An indoor robot's two drive wheels each hang on a trailing arm; 300 arms a year. Datum: the arm's underside over the wheel axle, y to the rear, z up.

- Wheel axle: 16 mm, its flat drawn up against the arm at y 0, z 0.
- Cross shaft, turning with the arm: 16 mm, at y -140, its flat drawn up at z 17.5.
- A cap under each is pulled up by two M6 screws, 16 mm either side along y, reaching 13.5 mm into the arm.
- A thrust collar's face lies 17.2 mm inboard of the arm's middle and needs 0.2 mm play. The axle's shoulder bears 17 mm outboard.
- A 28 mm spring stands over the axle, its lower end at z 29.
- At full droop the underside lands on an 18 mm buffer at y -89.
- Worst load: 550 N up at the wheel, 47 mm outboard. A stop over the axle takes the lift, leaving 26 Nm of twist. Drive torque is 12 Nm.

The two flats set the wheel's alignment, so their seats must be parallel. I mill the arm from 6061-T6 flat bar, with both seats in one set-up.

Collar and axle shoulder fix the width at 34 mm. The body is 192 mm long and 32 mm high. A 17.5 mm step under the front end brings the second seat up to the cross shaft. It ends at y -114, so the underside is still whole where the buffer meets it.

A pocket 28.6 mm across and 3 mm deep centres the spring. The M6 holes below it are blind, threaded 15 mm deep, and their drill points stop 8.5 mm short of the pocket's floor. At the cross shaft 14.5 mm of metal remains, tapped right through, which takes the screws' 13.5 mm.

Twist gives about 14 MPa in the full 34 x 14.5 mm section, and the drive torque at most about 12 MPa in bending across a screw hole. Seats and threads set the size, not strength.

The model, in CadQuery:

```python
"""Swing arm. The origin is on its underside, over the wheel's axle."""

import math
import cadquery as cq

UP = (True, True, False)
PITCH = {3: 0.5, 4: 0.7, 5: 0.8, 6: 1}


def grid(xs, ys):
    return [(x, y) for x in xs for y in ys]


def tan(degrees):
    return math.tan(math.radians(degrees))


WHEEL_D = 165
AXLE_Z = WHEEL_D / 2
PIVOT_Y = -140
PIVOT_Z = 100
SWING_W = 34
SWING_H = 32
SWING_END = 26
CAP_SCREW_Y = 16
SPRING_POCKET = (28.6, 3)
TAP_DEPTH = {4: 10, 6: 15}


def tapped_end(m):
    """The outline of a blind tapped hole in the end at z = 0, from its point outward."""
    core, thread = (m - PITCH[m]) / 2, TAP_DEPTH[m]
    drilled = thread + 4 * PITCH[m]
    return [(0, drilled + core / tan(59)), (core, drilled), (core, thread), (m / 2, thread), (m / 2, 0)]


def turned(profile):
    """A solid of revolution about z, from its (radius, height) outline."""
    return cq.Workplane("XZ").polyline(profile).close().revolve(360, (0, 0, 0), (0, 1, 0))


CAP_HOLES, SWING_CORNER = grid((0,), (CAP_SCREW_Y, -CAP_SCREW_Y)), 6
SWING_L, SWING_STEP = 2 * SWING_END - PIVOT_Y, PIVOT_Z - AXLE_Z

screw_hole = turned([*tapped_end(6), (0, 0)])
pocket_d, pocket_depth = SPRING_POCKET

arm = (
    cq.Workplane("XY", origin=(0, PIVOT_Y / 2, 0))
    .box(SWING_W, SWING_L, SWING_H, centered=UP)
    .edges("|Z")
    .fillet(SWING_CORNER)
    .cut(
        cq.Workplane("XY", origin=(0, PIVOT_Y, 0))
        .box(SWING_W, 2 * SWING_END, SWING_STEP, centered=UP)
    )
    .faces(">Z")
    .workplane(origin=(0, 0, SWING_H))
    .circle(pocket_d / 2)
    .cutBlind(-pocket_depth)
    .pushPoints([(x, PIVOT_Y + y) for x, y in CAP_HOLES])
    .hole(6)  # M6
)
for x, y in CAP_HOLES:
    arm = arm.cut(screw_hole.translate((x, y, 0)))

result = arm
```
